Please design the deck of a solar-driven cyclist ornament, 2,000 a year. Datum: deck centre, x lengthwise, y across, z up from the top face.

Everything plugs into it by thumb, about 25 N a tab, without glue. The tabs are 8 mm wide, 3 mm long and 3 ±0.15 mm thick (equal within a batch), each split into two springy prongs. Bicycle tabs lie along x at (-39, 23) and (41.5, 23). Foot tabs lie along y at (±39, 11.5), lug tabs along y at (-60.25, -19) and (3.25, -19).

A round motor and gearbox, 24.4 mm across, hangs partly through the deck. Its axis runs along y at x 24.3, z 7.2, and its body spans y 2.1 to 21.5. It's only pushed into the bicycle, so the deck must stop it backing out toward -y within 0.5 mm.

A 3 mm thick panel, 44 mm wide, pivots at y -19, z 15 and must tilt 40 degrees toward -y. Stay within 160 × 75 mm. It sits on a sunny, sometimes damp sill.

A flat plate with seven openings suits laser-cut acrylic sheet: no tool, and it stands sun and damp. It is 3 mm thick, to match the tabs.

Each slot is 7.9 mm long, so an 8 mm tab's prongs are squeezed by 0.1 mm. Slot width is set to each batch's measured thickness, and the corners are relieved so that the tabs seat square.

At the deck's top face the motor is 2 × √(12.2² − 7.2²) = 19.7 mm wide. The window is 20.3 × 20 mm, which leaves 0.3 mm all round, and its end wall stops the gearbox backing out. The thinnest web, to the rear foot's slot, is 2.65 mm.

The front edge lies at y -30, 11 mm ahead of the pivot, so the panel reaches 49 degrees before it touches. The 145 mm length leaves about 10 mm of sheet outside the left lug's slot.

The part in FreeCAD (millimetres):

```python
"""Base. Here z = 0 is its underside; the top face, from which the brief measures z, lies at z = SHEET."""

import FreeCAD as App
import Part
from FreeCAD import Vector
from math import sqrt

SHEET = 3
SLOT_W = SHEET  # the one size that is set to each batch's measured thickness
TAB_W = 8
TAB_TIGHT = 0.1  # a tab is so much longer than its slot; the laser's offset is set on a test joint
RELIEF_R = 0.4  # in the corners of slots and at the roots of tabs
INSIDE_R = 0.5  # inside corners of the cut figures
BASE_L, BASE_W, BASE_R = 145, 60, 6
FOOT_TAB_Y = 11.5
BIKE_Y = 23  # middle plane of the bicycle
PIVOT_Y = -19
PANEL_X = -28.5
WINDOW_PLAY = 0.3  # at each end and each side of the motor and gearbox
WHEELBASE = 78
WHEEL_XS = (-WHEELBASE / 2, WHEELBASE / 2)
WHEEL_TAB_XS = (WHEEL_XS[0], WHEEL_XS[1] + 2.5)  # the rear slot keeps a sheet's thickness from the motor's window
FACE = SHEET / 2
MOTOR = (24.3, 7.2)
MOTOR_D = 24.4
MOTOR_L = 12.3
GEAR_L = 4
PLATE_T = 1.2
THRUST_H = 0.2
END_PLAY = 0.3
WALL_H = GEAR_L + END_PLAY + 2 * THRUST_H
COVER_LAYER = FACE + PLATE_T  # its inner face
MOTOR_LAYER = COVER_LAYER + WALL_H + PLATE_T  # the motor's front
BOARD_L = 60
CARRIER_PLAY = 0.25  # to each lug
LUG_XS = tuple(PANEL_X + side * (BOARD_L / 2 + CARRIER_PLAY + FACE) for side in (-1, 1))


def rounded_box(length, width, radius, corner):
    """A box of the sheet's thickness with rounded upright edges."""
    box = Part.makeBox(length, width, SHEET, corner)
    upright = [e for e in box.Edges if e.BoundBox.ZLength > SHEET / 2]
    return box.makeFillet(radius, upright)


def slot():
    """The slot for a tab, along x, with relieved corners."""
    x = (TAB_W - TAB_TIGHT) / 2
    y = SLOT_W / 2
    r = RELIEF_R

    def line(x1, y1, x2, y2):
        return Part.LineSegment(Vector(x1, y1, 0), Vector(x2, y2, 0)).toShape()

    def arc(x1, y1, x2, y2, x3, y3):
        return Part.Arc(Vector(x1, y1, 0), Vector(x2, y2, 0), Vector(x3, y3, 0)).toShape()

    outline = Part.Wire([
        line(-x + 2 * r, y, x - 2 * r, y),
        arc(x - 2 * r, y, x - r, y + r, x, y),
        line(x, y, x, -y),
        arc(x, -y, x - r, -y - r, x - 2 * r, -y),
        line(x - 2 * r, -y, -x + 2 * r, -y),
        arc(-x + 2 * r, -y, -x + r, -y - r, -x, -y),
        line(-x, -y, -x, y),
        arc(-x, y, -x + r, y + r, -x + 2 * r, y),
    ])
    return Part.Face(outline).extrude(Vector(0, 0, SHEET))


window_w = 2 * sqrt((MOTOR_D / 2) ** 2 - MOTOR[1] ** 2) + 2 * WINDOW_PLAY
window_l = MOTOR_LAYER + MOTOR_L - FACE + 2 * WINDOW_PLAY

base = rounded_box(BASE_L, BASE_W, BASE_R, Vector(-BASE_L / 2, -BASE_W / 2, 0))
# the motor and gearbox hang in this window
window_corner = Vector(MOTOR[0] - window_w / 2, BIKE_Y - FACE + WINDOW_PLAY - window_l, 0)
cuts = [rounded_box(window_w, window_l, INSIDE_R, window_corner)]
for x in WHEEL_TAB_XS:
    cuts.append(slot().translated(Vector(x, BIKE_Y, 0)))
for x, y in [(x, FOOT_TAB_Y) for x in WHEEL_XS] + [(x, PIVOT_Y) for x in LUG_XS]:
    turned = slot().rotated(Vector(0, 0, 0), Vector(0, 0, 1), 90)
    cuts.append(turned.translated(Vector(x, y, 0)))
base = base.cut(cuts)

result = base
Part.show(result)
```
